We need a part that fixes a five-pin GX12 socket to the plastic neck of a robot hand and shields the plug from knocks. The datum is the floor of a round pocket in the neck, 20 mm in diameter and about 5 mm deep at its axis. The neck tapers toward the fingers, so the pocket is about 6 mm deep at its wrist side and only 1.3 mm at its finger side. The wall under the floor is 2 mm thick with a 12.2 mm hole. The socket's 15 mm flange bears on the wall from inside, and its M12 x 1 thread stands 7.5 mm out of the floor. The plug's nut screws on the same thread, needs at least 4 mm of it, and must be reachable by fingers. The part must come off from outside for repair. Hire use, indoors; 1,000 a year.

One turned ring does both jobs. Its lower 3 mm is threaded M12 x 1 and clamps the wall against the socket's flange, which leaves 4.5 mm of thread for the plug. Above that the ring opens to a 16 mm recess, 4 mm deep, so its rim stands round the start of the plug's nut and takes the knocks.

The outside is 19.6 mm, 0.2 mm clear of the pocket all round. At 7 mm tall it stands about 1 mm out of the neck at the wrist side and 5.7 mm at the finger side, and stops 0.5 mm below the end of the socket's thread. There is no room for a spanner in the pocket, so a slot 2 mm wide and 1 mm deep crosses the rim for a flat key, forked to clear the socket. It is 6061, black anodised, with a 0.5 mm chamfer on the rim.

The part in CadQuery (millimetres):

```python
"""Outlet ring. Screws on the GX12 socket (M12 x 1), clamps it to the neck and guards the plug's nut."""

import cadquery as cq

OUTLET_D = 19.6
OUTLET_L = 7
OUTLET_RECESS = (16, 4)
OUTLET_SLOT = (2, 1)  # for the key that tightens the ring

ring = (
    cq.Workplane("XY")
    .circle(OUTLET_D / 2)
    .extrude(OUTLET_L)
    .faces(">Z")
    .workplane()
    .cboreHole(12, OUTLET_RECESS[0], OUTLET_RECESS[1])
    .faces(">Z")
    .edges()
    .chamfer(0.5)
)
slot = (
    cq.Workplane("XY", origin=(0, 0, OUTLET_L))
    .rect(OUTLET_SLOT[0], OUTLET_D + 1)
    .extrude(-OUTLET_SLOT[1])
)

result = ring.cut(slot)
```
